Our scrubber charges through two brass plates at its rear. Design the holder for the right one; 300 a year. Datum is the folding step's hinge axis where it meets the inner end of a steel hinge block; "inward" is toward the machine's middle.

The block's end has two M5 threads, 3 mm above the axis, 7 mm ahead and 7 mm behind. The brass plate is 48 × 20 × 6 mm, centred 28 mm inward and 18 mm down, its outer face 24 mm behind the axis. It has two M6 screws 22 mm apart; the inward one carries 60 A through a nut 10 mm across flats and 4.9 to 5.2 mm high, an 18 mm washer and a ring terminal. The dock presses with 50 N. One of the step's leads, 4 mm across, crosses the hinge along the axis and needs guiding about 70 mm inward. The step leaves 28 mm above and behind the axis, and the shell 33 mm ahead. The place is wet, and the steel must stay insulated from the brass.

The holder has to insulate, locate, shelter and guide a lead, and that shape would need a complicated mould. Sintered PA12 does it in one piece.

A 6 mm rear wall carries the brass in a pocket 2 mm deep, with 0.3 mm of play all round, so the plate can't turn when its nuts are tightened. Behind the terminal the hole is 13 mm, and the nut passes through it. The current's joint is metal on metal, with no plastic to creep and loosen it. That sets the wall's thickness: the pocket leaves 4 mm of it, so every nut stands at least 0.9 mm proud, which covers the sintering's tolerance. A 7 mm wall would leave 5 mm; the highest nut would stand only 0.2 mm proud, and the lowest would lie 0.1 mm below, where the washer bears on plastic. The other screw has a 6.6 mm hole and clamps the plate to the wall.

A 4 mm roof and front wall keep drips off the terminal; below, the holder is open, so water runs out. A 6 mm end wall screws to the block.

From the front wall an arm reaches inward to an eye of 26 × 12 mm, 70 to 76 mm from the block. It holds the lead near the hinge axis, and a driver reaches the two block screws through it.

The part in build123d (millimetres):

```python
"""Right contact holder. It insulates the contact, keys it in a pocket and roofs its terminal; it is open below, to drain.
The origin is on the floor, at the machine's middle and rear face; x runs outward, y ahead and z up. The brief's datum is at (148, 42, 170)."""

import math
from build123d import *

STEP_AXIS = (42, 170)
STEP_Y = 22
STEP_FOOT = 198
BLOCK_X = 148
BLOCK_SIZE = (40, 50)
CONTACT_AT = (120, 152)
CONTACT_SIZE = (48, 20, 6)
CONTACT_PITCH = 22
CONTACT_SUNK = 2
HOLDER_X, HOLDER_Z, HOLDER_FACE, HOLDER_WALL = 92, (139, STEP_FOOT - 4), 6, 6  # less its pocket, the face is 0.9 mm thinner than the lowest M6 nut is high
HOLDER_SCREW_Z, HOLDER_SCREW_PITCH, EYE_X, EYE_H = 173, 14, 72, 20  # the lead crosses the step's hinge through an eye, whose middle is 3 mm above the axis
CLEAR = {3: 3.4, 4: 4.5, 5: 5.5, 6: 6.6, 8: 9, 10: 11, 12: 13.5}
DOWN = (Align.CENTER, Align.CENTER, Align.MAX)
CUT = Mode.SUBTRACT


def sin(degrees):
    return math.sin(math.radians(degrees))


def tan(degrees):
    return math.tan(math.radians(degrees))


def profile(points):
    """The face inside a polygon; a third number rounds that corner."""
    corners = []
    for before, here, after in zip([points[-1], *points], points, [*points[1:], points[0]]):
        p = Vector(*here[:2])
        a, b = (Vector(*before[:2]) - p).normalized(), (Vector(*after[:2]) - p).normalized()
        if len(here) > 2 and here[2]:
            half = a.get_angle(b) / 2
            corners.append([p + a * (here[2] / tan(half)), p + (a + b).normalized() * (here[2] / sin(half) - here[2]), p + b * (here[2] / tan(half))])
        else:
            corners.append([p])
    edges = []
    for here, after in zip(corners, [*corners[1:], corners[0]]):
        edges += [Edge.make_three_point_arc(*here)] if len(here) > 1 else []
        edges += [Edge.make_line(here[-1], after[0])] if (here[-1] - after[0]).length > 1e-6 else []
    face = Face(Wire(edges))
    return face if face.normal_at().Z > 0 else -face


def outline(points, mode=Mode.ADD):
    add(profile(points), mode=mode)


def pair(pitch, centre=(0, 0)):
    return [(centre[0] + side * pitch / 2, centre[1]) for side in (-1, 1)]


def drill(d, places, depth, above=0):
    """Flat-ended holes down the z axis of each place."""
    with Locations(*(place * Pos(0, 0, above) * Rot(0, 0, 90) for place in places)):
        Cylinder(d / 2, depth + above, align=DOWN, mode=CUT)


def facing(point, way, x=None):
    way = Vector(way).normalized()
    x = Vector(x or ((1, 0, 0) if abs(way.X) < 0.8 else (0, 1, 0)))
    return Plane(point, x_dir=x - way * x.dot(way), z_dir=way).location


(foot, top), (x, z), (w, h, _) = HOLDER_Z, CONTACT_AT, CONTACT_SIZE
inside, front, sill = STEP_Y + HOLDER_FACE, STEP_Y + BLOCK_SIZE[0], HOLDER_SCREW_Z - EYE_H / 2
with BuildPart() as holder:
    with BuildSketch(Plane.YZ.offset(HOLDER_X)):
        outline([(STEP_Y, foot), (front, foot, 4), (front, top, 4), (STEP_Y, top, 4)])
    extrude(amount=BLOCK_X - HOLDER_X)
    with BuildSketch(Plane.YZ.offset(HOLDER_X)):
        outline([(inside, foot), (front, foot), (front, sill), (front - 4, sill), (front - 4, top - 4, 2), (inside, top - 4, 2)])
    extrude(amount=BLOCK_X - HOLDER_WALL - HOLDER_X, mode=CUT)
    with BuildSketch(Plane.XY.offset(sill)):
        outline([(HOLDER_X, front), (EYE_X, front, 6), (EYE_X, STEP_Y + 3, 2), (EYE_X + HOLDER_WALL, STEP_Y + 3, 2), (EYE_X + HOLDER_WALL, front - 4, 2), (HOLDER_X, front - 4)])
    extrude(amount=EYE_H)
    with BuildSketch(Plane.YZ.offset(EYE_X)):
        with Locations((STEP_AXIS[0], HOLDER_SCREW_Z)):
            SlotCenterToCenter(HOLDER_SCREW_PITCH, 12)  # the lead's eye, and the driver's way
    extrude(amount=HOLDER_WALL, mode=CUT)
    with BuildSketch(Plane.XZ.offset(-STEP_Y)):
        with Locations((x, z)):
            Rectangle(w + 0.6, h + 0.6)
    extrude(amount=-CONTACT_SUNK, mode=CUT)
    for d, (at, _) in zip((13, CLEAR[6]), pair(CONTACT_PITCH, CONTACT_AT)):  # the terminal's nut passes through, so that no plastic lies in its joint
        drill(d, [facing((at, inside, z), (0, 1, 0))], HOLDER_FACE)
    drill(CLEAR[5], [facing((BLOCK_X, y, HOLDER_SCREW_Z), (1, 0, 0)) for y, _ in pair(HOLDER_SCREW_PITCH, STEP_AXIS)], HOLDER_WALL)

result = holder.part
```
